A gripper tool has a spine of two upright webs. This part closes the spine's rear end and bolts it to a spacer block on the robot's side. Datum: the tool's centre plane for y, the robot flange's axis for z.

- Spacer block, behind: flat, covering y ±48 and z 24 to 66, with 9 mm clipped upper corners. M4 screws pass through it at y -36, 0 and 36, z 31 and 58. They can only be driven from the web side.
- Webs, in front: 8 mm thick, centred at y ±21, with M4 threads in their ends at z 32 and 54.
- Distance from spacer to webs: 10 mm.
- Bending up to 40 N m, up, down or sideways.
- Nothing may stand proud toward the spacer.
- Yearly need: 500.

Two sets of screws cross in this plate from opposite sides, and that settles its shape. It is a 10 mm slab of 6061 with the spacer's own outline, milled on both faces, tumbled and painted.

The webs' four screws enter from the rear. Their heads sit in counterbores 5 mm deep, so a 4 mm head stays 1 mm under the face that meets the spacer, and 5 mm of metal remains beneath it. The six spacer screws enter from the front, where a head may stand out. They are let in by only 2.5 mm, which keeps 7.5 mm under them.

Under 40 N m of downward bending the joint pivots on the plate's lower edge at z 24. The upper web screws, 30 mm above it, carry most of the load, about 620 N each. That is well within an M4's clamping force. The plate has no pockets.

The part in build123d (millimetres):

```python
"""Backplate."""

import math
from collections import namedtuple
from build123d import *

CLEARANCE = {2: 2.4, 2.5: 2.9, 3: 3.4, 4: 4.5, 5: 5.5, 6: 6.6, 8: 9}
COUNTERBORE = {2: 4.4, 2.5: 5.2, 3: 6.5, 4: 7.8, 5: 9.5, 6: 11, 8: 14}
CAP, BUTTON, COLLARED, SUNK = "ISO4762", "ISO7380", "ISO 7380-2", "ISO10642"
HEAD = {CAP: {2: 3.8, 2.5: 4.5, 3: 5.5, 4: 7, 5: 8.5, 6: 10, 8: 13}, BUTTON: {3: 5.7, 4: 7.6}, COLLARED: {3: 6.9, 4: 9.4}, SUNK: {3: 6.72}}
Screws = namedtuple("Screws", "kind d length axis spots seat way")


def grid(us, vs):
    return tuple((u, v) for u in us for v in vs)


def pair(half, middle=0):
    return middle - half, middle + half


def symmetric(*right):
    """Corners of an outline from those of its right half, listed upward."""
    return (*right, *((-u, *rest) for u, *rest in reversed(right) if u))


ADAPTER_HALF = 48
SPACER_END = 27
SPACER_LOW = 24
TOOL_CLIP = 9
HOUSING_X = (37, 259)
HOUSING_Z = (18, 66)
WEB_Y = 21
SPACER_SCREWS = Screws(CAP, 4, 30, "x", grid((-36, 0, 36), (31, 58)), HOUSING_X[0] - 2.5, -1)
WEB_SPOTS = grid(pair(WEB_Y), (32, 54))
WEB_REAR_SCREWS = Screws(CAP, 4, 12, "x", WEB_SPOTS, SPACER_END + 5, 1)
WAY = {"x": Vector(1, 0, 0), "y": Vector(0, 1, 0), "z": Vector(0, 0, 1)}
HERE = Location()


def point(axis, u, v, h):
    """The point h along an axis, with (u, v) on the other two in their order."""
    return Vector({"x": (h, u, v), "y": (u, h, v), "z": (u, v, h)}[axis])


def frame(origin, z, x=None):
    return Location(Plane(origin, x_dir=x, z_dir=z))


UP = (Align.CENTER, Align.CENTER, Align.MIN)


def outline(axis, corners, h, inset=0):
    """A sketch across an axis at h, through counter-clockwise corners (u, v) or (u, v, radius), moved in by inset."""
    spots, turns = [Vector(c[0], c[1]) for c in corners], []
    for k, corner in enumerate(corners):
        come, go = (spots[k] - spots[k - 1]).normalized(), (spots[(k + 1) % len(spots)] - spots[k]).normalized()
        angle = math.atan2(come.cross(go).Z, come.dot(go))
        inward = Vector(-(come + go).Y, (come + go).X).normalized()
        tip = spots[k] + inward * (inset / math.cos(angle / 2))
        r = max(corner[2] - math.copysign(1, angle) * inset, 1) if len(corner) > 2 and corner[2] else 0
        leg = r * abs(math.tan(angle / 2))
        middle = tip + inward * math.copysign(r / math.cos(angle / 2) - r, angle)
        turns.append([point(axis, p.X, p.Y, h) for p in (tip - come * leg, middle, tip + go * leg)])
    edges = []
    for k, (start, middle, end) in enumerate(turns):
        last = turns[k - 1][2]
        if (start - last).length > 1e-5:
            edges.append(Edge.make_line(last, start))
        if (end - start).length > 1e-5:
            edges.append(Edge.make_three_point_arc(start, middle, end))
    return Face(Wire(edges))


def boss(axis, corners, a, b, inset=0, mode=Mode.ADD):
    extrude(outline(axis, corners, min(a, b), inset), amount=abs(b - a), dir=WAY[axis], mode=mode)


def posts(axis, spots, d, a, b, at=HERE, mode=Mode.ADD):
    with Locations(*[at * frame(point(axis, u, v, min(a, b)), WAY[axis]) for u, v in spots]):
        Cylinder(d / 2, abs(b - a), align=UP, mode=mode)


def holes(axis, spots, d, a, b, at=HERE):
    posts(axis, spots, d, a, b, at, Mode.SUBTRACT)


def chamfered(profile):
    """Points (r, z) of a turned profile that is given as (diameter, z) or (diameter, z, chamfer)."""
    spots, points = [Vector(p[0] / 2, p[1]) for p in profile], []
    for k, corner in enumerate(profile):
        near = (spots[k - 1], spots[(k + 1) % len(spots)])
        points += [spots[k] + (p - spots[k]).normalized() * corner[2] for p in near] if len(corner) > 2 else [spots[k]]
    return [(p.X, p.Y) for p in points]


def turned(profile, at=HERE, mode=Mode.ADD):
    revolve(at * outline("y", chamfered(profile), 0), Axis.Z.located(at), mode=mode)


def cleared(screws, to, sunk_from=None, at=HERE):
    """Clearance holes from under the heads, counterbored or countersunk where the heads are let in."""
    holes(screws.axis, screws.spots, CLEARANCE[screws.d], screws.seat, to, at)
    if sunk_from is not None:
        holes(screws.axis, screws.spots, COUNTERBORE[screws.d], sunk_from, screws.seat, at)
    if screws.kind == SUNK:
        head = HEAD[SUNK][screws.d]
        for place in screw_places(screws, at):
            turned([(0, 0), (head, 0), (0, -head / 2)], place, Mode.SUBTRACT)


def screw_places(screws, at=HERE):
    return [at * frame(point(screws.axis, u, v, screws.seat), WAY[screws.axis] * -screws.way) for u, v in screws.spots]


def clipped(half, low, high=HOUSING_Z[1]):
    """A section across the tool with its two upper corners clipped."""
    return symmetric((half, low), (half, high - TOOL_CLIP), (half - TOOL_CLIP, high))


with BuildPart() as plate:
    boss("x", clipped(ADAPTER_HALF, SPACER_LOW), SPACER_END, HOUSING_X[0])
    cleared(SPACER_SCREWS, SPACER_END, HOUSING_X[0])
    cleared(WEB_REAR_SCREWS, HOUSING_X[0], SPACER_END)

result = plate.part
```
